- One axle through a rover's body carries the swinging suspension on both sides. Datum: its middle; everything is symmetrical.
- Two plastic plates on the body hold it, with 12.1 mm bores from 110 to 137 mm out.
- Bearings 12 x 28 x 8 mm sit from 138 to 146 and from 196 to 204 mm out, with a shim and a spacer filling the stack.
- At each end an M6 screw with an 18 mm washer must clamp the bearings' inner rings.
- Load: 200 N upward on a wheel that runs 259 mm out, and a level pull of 520 N at 160 mm out.
- Slow swinging, dust.
- One a year; weight counts.

The bending is greatest where the axle leaves its plate: 200 N × (259 - 137) mm = 24.4 N m, and 520 N × (160 - 137) mm = 12 N m at right angles to it, together 27.2 N m. A 12 mm shaft with a 5 mm bore has a section modulus of 165 mm³, which gives 165 MPa. That is easy for shaft steel. With both sides loaded, one continuous shaft passes the moment across the body, and the plastic plates see mainly shear.

Ground hollow shaft is bought to size, so the bearings slide on without any turning. The bore saves 17% of the weight, and 5 mm is also the core size for M6. The ends are tapped 14 mm deep in the soft core, and the hard skin is never cut except by the saw.

The length is 407 mm. Each end stops 0.5 mm inside the outer bearing's face, so the washer presses on the inner ring and not on the shaft.

The model, in build123d:

```python
"""Rocker axle."""

from build123d import *

BEARINGS = {  # bore, outside, width, inner ring
    "608": (8, 22, 7, 12.5), "6001": (12, 28, 8, 17.1), "6705": (25, 32, 4, 27.6), "6801": (12, 21, 5, 14.9), "6805": (25, 37, 7, 28.8)}
AXLE_L = 407
AXLE_TAP = 14
AXLE_BORE = 5  # a hollow shaft
Z = Vector(0, 0, 1)
CUT = Mode.SUBTRACT
STANDING = (Align.CENTER, Align.CENTER, Align.MIN)


def facing(at, way, x_dir=None):
    return Location(Plane(origin=at, z_dir=way, x_dir=x_dir))


def boss(d, at, way, length, mode=Mode.ADD):
    with Locations(facing(at, way)):
        Cylinder(d / 2, length, align=STANDING, mode=mode)


def bore(d, at, way, depth, lead=0):
    boss(d, at, way, depth, CUT)
    if lead:
        with Locations(facing(at, way)):
            Cone(d / 2 + lead, d / 2, lead, align=STANDING, mode=CUT)


with BuildPart() as axle:
    Cylinder(BEARINGS["6001"][0] / 2, AXLE_L)
    Cylinder(AXLE_BORE / 2, AXLE_L, mode=CUT)
    for s in (-1, 1):
        bore(6, Z * (s * AXLE_L / 2), Z * -s, AXLE_TAP)

result = axle.part
```
